Film cameras of up to 2 kg are screwed to this plate on top of a multirotor. It lies in a metal frame that tilts. We make 300 a year and can't work carbon fibre.

Measured forward from the rear edge of the frame's recess, in mm:
- Recess: 3 deep, 57.6 wide, 113.6 long. Over the first 12.1 it is only 46.8 wide.
- A block of the frame, 15.2 wide, stands in the middle of the recess from 0 to 19.7. Seen from above, the corners of recess and block are rounded to 1.7.
- M2.5 threads at 8.9 and 47.4, 19.2 each side of the middle.
- A ledge under each long side, 4.3 wide, carries the plate.

The camera has 1/4-20 screws in its base, put in from below. It must slide at least 45 mm fore and aft for balance, ahead of the second pair of threads. Nothing may stand above the plate's top face. Load: 41 N. Keep it light.

A flat piece with many openings is routed from sheet, and 3 mm phenolic laminate fills the recess flush. The outline is 57.4 × 113.4 mm, 0.1 mm smaller than the recess all round. Its rear notch fits round the frame's block, so the edges place the plate to within 0.1 mm. The countersunk screws then centre it on their threads and hold it down. Four M2.5 holes are countersunk, which leaves the top clear for the camera's base.

The camera slot is 6.5 mm wide for the 6.35 mm screw and 57 mm long, which gives 50 mm of slide. It starts 2 mm ahead of the second pair of screws. It lies on the middle line, so the camera's own base bridges it and spreads the 41 N to both sides and out to the ledges.

Twenty hexagonal holes, 6 mm across flats, take out weight beside the slot and behind it. Their corners are rounded to 1.1 mm so that a 2 mm cutter can make them. Two more slots and two round holes open the front.

CAD program (CadQuery, mm):

```python
"""Camera plate. Forward is -y, and the rear edge of the frame's recess lies at y = 20.8; z from the plate's underside."""

import math

import cadquery as cq

PLATE = 3
M25_CLEAR = 2.7
SINK = 2.24  # ISO 10642 head over its thread
RELIEF = 1.1  # corner relief for a 2 mm cutter
FRAME_HALF = 30
FRAME_INNER = 24.5
FRAME_Y = (-95, 22)
FRAME_RIM = 1.2
FRAME_BLOCK_Y = 8.6
TONGUE = (15.4, 1)
TABLE_SCREW_X, TABLE_SCREW_Y = 19.2, (11.9, -26.6)
HEX_AF, HEX_PITCH, HEX_X = 6, 9.5, (12.6, 21)
HEX_ROWS = (-0.2, -37.9)
CAMERA_SLOT = (6.5, -28.7, -85.7)  # for 1/4-20 camera screws
STAY_SLOT = (22.6, 4.5, -63.7, -89.6)
TABLE_HOLE = (11.7, -70.8, 6.2)


def pair(*points):
    """The points and their twins across the middle plane."""
    return [(side * p[0], *p[1:]) for p in points for side in ((1, -1) if p[0] else (1,))]


def closed(half):
    """An outline from its right half."""
    return [*half, *[(-x, y) for x, y in reversed(half) if x]]


TABLE_SCREWS = pair(*[(TABLE_SCREW_X, y) for y in TABLE_SCREW_Y])

half, back = FRAME_HALF - FRAME_RIM - 0.1, FRAME_Y[1] - FRAME_RIM - 0.1
front, notch, tongue = FRAME_Y[0] + 2.3, FRAME_INNER - FRAME_RIM, TONGUE[0] / 2
outline = closed([
    (half, front),
    (half, FRAME_BLOCK_Y),
    (notch, FRAME_BLOCK_Y),
    (notch, back),
    (tongue, back),
    (tongue, TONGUE[1]),
])

places = [(HEX_X[k % 2], first - k * HEX_PITCH / 2) for first in HEX_ROWS for k in range(5)]
hexagons = (
    cq.Workplane("XY")
    .pushPoints(pair(*places))
    .polygon(6, HEX_AF / math.cos(math.pi / 6))
    .extrude(PLATE)
    .edges("|Z")
    .fillet(RELIEF)
)
camera_slot = (
    cq.Workplane("XY")
    .center(0, sum(CAMERA_SLOT[1:]) / 2)
    .rect(CAMERA_SLOT[0], CAMERA_SLOT[1] - CAMERA_SLOT[2])
    .extrude(PLATE)
    .edges("|Z")
    .fillet(2.5)
)
stay_slots = (
    cq.Workplane("XY")
    .pushPoints(pair((STAY_SLOT[0], sum(STAY_SLOT[2:]) / 2)))
    .rect(STAY_SLOT[1], STAY_SLOT[2] - STAY_SLOT[3])
    .extrude(PLATE)
    .edges("|Z")
    .fillet(RELIEF)
)

plate = (
    cq.Workplane("XY")
    .polyline(outline)
    .close()
    .extrude(PLATE)
    .edges("|Z")
    .fillet(1.7)
    .cut(hexagons)
    .cut(camera_slot)
    .cut(stay_slots)
    .faces(">Z")
    .workplane(origin=(0, 0, PLATE))
    .pushPoints(pair(TABLE_HOLE[:2]))
    .hole(TABLE_HOLE[2])
    .faces(">Z")
    .workplane(origin=(0, 0, PLATE))
    .pushPoints(TABLE_SCREWS)
    .cskHole(M25_CLEAR, 2.5 * SINK, 90)
)

result = plate
```
